The wheel motors' controller (2.0 kg) and the lift motor's driver (0.9 kg) of a driverless carrier sit side by side on this piece, so that both can be wired on a bench and put in or taken out together. From a datum at its middle, the controller's four M4 screws lie 252 x 116 mm apart about a point 130 mm to the vehicle's right, the driver's 182 x 96 mm apart about a point 165 mm to the left, and the vehicle's floor offers M6 threads at ±278 and ±68 mm under 10 mm spacers. Pillars, beams and ducts leave ±296 mm across and ±90 mm along, and 129 mm above the plate the troughs of the lift's chain leave ±290.1 mm across; both units shed heat through their bases, the carrier shakes on floor joints, and 40 are needed a year.

Two heavy, warm units need a common base that takes threads and spreads heat. Aluminium does both: 5052-H32 at 6 mm gives M4 screws six millimetres of thread, one and a half diameters, so no nuts are needed where no hand reaches. The plate weighs 1.5 kg, where steel would weigh 4.4.

At 580 x 160 mm it holds both sets of screws and, where it lies, stays at least 6 mm inside the room on every side. Between the troughs above, it would have only 0.1 mm at each end, so it goes in and out tilted, one end first: at 10 degrees it measures 572 mm across and has 4 mm at each end.

Its four 6.6 mm holes lie 12 mm from the edges, outside both cases, so a key reaches the M6 screws with the units in place. On its spacers the plate has air on both faces, and the tips of the M4 screws have room below.

Laser cutting makes outline and holes, and the eight M4 threads are tapped afterwards. It has no bends and no coating.

The model, in build123d:

```python
"""Drive plate."""

import math
from build123d import *

PLATE_T = 6
PLATE_EDGE = 12
EAR = 12
PLATES = {"control": (0, -544, 484, 248), "drive": (0, -200, 580, 160), "switch": (-308, 222, 304, 124)}  # middle and size
UNITS = {  # plate, middle and size of its case; the ears stand out along x
    "computer": ("control", -120, -495, 180, 130, 55), "safety": ("control", 52, -485, 110, 100, 75), "converter": ("control", -135, -625, 160, 70, 40),
    "wireless": ("control", 10, -598, 90, 70, 30), "inertial": ("control", 165, -450, 40, 40, 20), "module": ("control", 195, -509, 50, 68, 60),
    "controller": ("drive", -130, -200, 240, 140, 45), "driver": ("drive", 165, -200, 170, 120, 42),
    "fuse": ("switch", -378, 258, 76, 36, 30), "main": ("switch", -305, 196, 54, 54, 56), "second": ("switch", -222, 196, 54, 54, 56),
    "charge": ("switch", -390, 196, 54, 54, 56), "return": ("switch", -226, 256, 72, 28, 24), "precharge": ("switch", -301, 256, 26, 28, 16)}
BOARD_AT = (147, -596)
BOARD_HOLES = [(u, v) for u in (-70, 0, 70) for v in (-45, 45)]
CLEAR = {3: 3.4, 4: 4.5, 5: 5.5, 6: 6.6, 8: 9, 10: 11, 12: 13.5}  # ISO 273
SIDES, QUARTERS = (1, -1), [(1, -1), (1, 1), (-1, 1), (-1, -1)]
CUT = Mode.SUBTRACT


def rounded(corners):
    """A closed outline through (x, y) or (x, y, radius)."""
    points, edges, ends = [Vector(*c[:2]) for c in corners], [], []
    for k, corner in enumerate(corners):
        here, radius = points[k], corner[2] if len(corner) > 2 else 0
        back, on = (points[k - 1] - here).normalized(), (points[(k + 1) % len(points)] - here).normalized()
        half = math.radians(back.get_angle(on)) / 2
        run = radius / math.tan(half) if radius else 0
        ends.append((here + back * run, here + on * run))
        if radius:
            edges.append(Edge.make_three_point_arc(ends[-1][0], here + (back + on).normalized() * (radius / math.sin(half) - radius), ends[-1][1]))
    edges += [Edge.make_line(a[1], b[0]) for a, b in zip(ends, ends[1:] + ends[:1]) if (a[1] - b[0]).length > 1e-6]
    face = Face(Wire(edges))
    return face if face.normal_at().Z > 0 else -face


def slab(w, h, z0, z1, radius=0, at=((0, 0),), mode=Mode.ADD):
    for x, y in at:
        extrude(Pos(x, y, z0) * rounded([(u * w / 2, v * h / 2, radius) for u, v in QUARTERS]), z1 - z0, mode=mode)


def boss(d, z0, z1, at=((0, 0),), mode=Mode.ADD):
    with Locations(*[(x, y, (z0 + z1) / 2) for x, y in at]):
        Cylinder(d / 2, z1 - z0, mode=mode)


def bore(d, z0, z1, at=((0, 0),)):
    boss(d, z0, z1, at, CUT)


def shifted(points, x, y):
    return [(x + u, y + v) for u, v in points]


def plate_holes(name):
    x, y, w, h = PLATES[name]
    return [(x + u * (w / 2 - PLATE_EDGE), y + v * (h / 2 - PLATE_EDGE)) for u, v in QUARTERS]


def ear_holes(name):
    w, h = UNITS[name][3:5]
    return [(u * (w + EAR) / 2, v) for u in SIDES for v in ((-h / 2 + EAR, h / 2 - EAR) if h >= 100 else (0,))]


name = "drive"

with BuildPart() as plate:
    x, y, w, h = PLATES[name]
    slab(w, h, 0, PLATE_T, 6)
    bore(CLEAR[6], 0, PLATE_T, shifted(plate_holes(name), -x, -y))
    bore(4, 0, PLATE_T, [hole for unit, (on, u, v, *_) in UNITS.items() if on == name for hole in shifted(ear_holes(unit), u - x, v - y)])
    if name == "control":
        bore(3, 0, PLATE_T, shifted(BOARD_HOLES, BOARD_AT[0] - x, BOARD_AT[1] - y))

result = plate.part
```
